Air tubes and a switch lead reach a sprue picker's moving arm through a cable chain. The chain's moving end needs a holder on the arm, and the lines must turn from there into the arm's hollow.

- The arm is a vertical aluminium profile, 30 mm square, with a rear wall 4.5 mm thick that can take M4 threads. Datum: its rear face, its centre line, and the middle of a 16 mm hole in that face through which the lines enter. The hole's rubber bush must sit in this part too.
- The chain's end bracket is 37 mm wide, 22 mm thick and 20 mm high. Its middle lies 22 mm behind the rear face, on the centre line; its lower edge is 38 mm above the hole.
- It has three M4 threads in one 37 mm wide side, the left one seen from behind the arm, 9 mm apart and 10 mm above its lower edge.
- Load: 0.3 kg of chain and lines, stopped at 34 m/s². The arm also swings sideways, at most until it lies level, with up to 0.5 m of chain beyond the end bracket.
- Yearly need: 400.

The load is only 0.3 × (9.8 + 34) = 13 N, so thin sheet is enough: 1.52 mm DC01, laser-cut, bent and painted.

The web lies flat on the arm's rear face, held by two M4 screws, one below and one above the line hole. The 16 mm hole goes through the web as well, so one rubber bush sits in both. Its edge is only 3 mm from one flange and 4 mm from the other, less than twice the sheet plus the bend radius (4.6 mm), and bending would pull it out of round. So it is laser-cut at 12 mm, which leaves 5 mm to the nearer flange, and opened to 16 mm after bending, before the paint.

One flange stands out 41 mm from the arm and lies against the threaded side of the chain's end, with two 4.5 mm holes for screws in the outer threads. When the arm rises and dives, the chain pulls up and down, in this flange's own plane, where sheet is stiff. With the arm swung level, the chain's weight of 3 N pushes across the flange. Even at 0.5 m that twists it with only 1.5 N m: 3 × 1500 / (60 × 1.52²) = 32 MPa of shear where it is 60 mm high, and DC01 bears about 80 MPa. Its lower edge slopes back to the arm, since nothing is fastened there.

A second, short flange on the other side of the web stiffens it along its length. The flanges are 23 mm apart inside, 1 mm more than the thickness of the chain's end. At 22 mm the end would have no play, and with paint on both flanges and the tolerance of two bends it would jam. The short flange stands out by that 1 mm, so the chain stays on the centre line; at 26 mm outside, the part is still narrower than the arm.

CAD program (FreeCAD, mm):

```python
"""Chain anchor. Z is up and X points back from the arm's middle: its rear face is at X = 15, the line hole's middle at Z = 560."""

import FreeCAD as App
import Part
from FreeCAD import Vector

X, Y, Z = Vector(1, 0, 0), Vector(0, 1, 0), Vector(0, 0, 1)

CLEAR = {3: 3.4, 4: 4.5, 5: 5.5, 6: 6.6, 8: 9, 10: 11}
GAUGE_16 = 1.52
PROFILE_HALF = 15
TUBE_HOLE_D, TUBE_HOLES_Z = 16, (-92, 560)
CHAIN_X = 37
CHAIN_T = 22
CHAIN_MOVING_Z = 598
CHAIN_MOVING_SCREWS = [Vector(CHAIN_X + x, -CHAIN_T / 2 - GAUGE_16, CHAIN_MOVING_Z + 10) for x in (-9, 9)]
ANCHOR_Z, ANCHOR_KNEE_Z, ANCHOR_BACK = (505, 625), 565, 56
ANCHOR_PLAY = 1  # between the chain's end and the short flange, for paint and bend tolerance
ANCHOR_SCREWS = [Vector(PROFILE_HALF + GAUGE_16, 0, z) for z in (525, 586)]


def slab(corners, along):
    """An outline through corners, extruded along a vector."""
    return Part.Face(Part.makePolygon(corners + corners[:1])).extrude(along)


def edges_at(shape, x, length):
    """The edges of this length whose middle is at x."""
    return [e for e in shape.Edges if abs(e.CenterOfMass.x - x) < 1e-4 and abs(e.Length - length) < 1e-4]


def drill(shape, places, out, d, depth):
    """Holes from places on a face, whose normal is out, into the shape."""
    return shape.cut([Part.makeCylinder(d / 2, depth, p, out * -1) for p in places])


t, (low, high) = GAUGE_16, ANCHOR_Z
web, half = PROFILE_HALF + t / 2, (CHAIN_T + t) / 2
front, back = web - t / 2, web + t / 2
long_side, short_side = -half, half + ANCHOR_PLAY

# bent sheet: long flange, web and short flange
anchor = slab([
    Vector(ANCHOR_BACK, long_side - t / 2, low),
    Vector(front, long_side - t / 2, low),
    Vector(front, short_side + t / 2, low),
    Vector(web + 14, short_side + t / 2, low),
    Vector(web + 14, short_side - t / 2, low),
    Vector(back, short_side - t / 2, low),
    Vector(back, long_side + t / 2, low),
    Vector(ANCHOR_BACK, long_side + t / 2, low),
], Z * (high - low))
anchor = anchor.makeFillet(2 * t, edges_at(anchor, front, high - low))
anchor = anchor.makeFillet(t, edges_at(anchor, back, high - low))

# side outline
side = slab([
    Vector(0, -CHAIN_T, low),
    Vector(PROFILE_HALF + 8, -CHAIN_T, low),
    Vector(ANCHOR_BACK, -CHAIN_T, ANCHOR_KNEE_Z),
    Vector(ANCHOR_BACK, -CHAIN_T, high),
    Vector(0, -CHAIN_T, high),
], Y * (2 * CHAIN_T))
side = side.makeFillet(4, edges_at(side, ANCHOR_BACK, 2 * CHAIN_T))
anchor = anchor.common(side)

anchor = drill(anchor, ANCHOR_SCREWS, X, CLEAR[4], t)
anchor = drill(anchor, [Vector(PROFILE_HALF + t, 0, TUBE_HOLES_Z[1])], X, TUBE_HOLE_D, t)  # laser-cut at 12, opened to this size after bending
anchor = drill(anchor, CHAIN_MOVING_SCREWS, Y * -1, CLEAR[4], t)

result = anchor.removeSplitter()
Part.show(result)
```
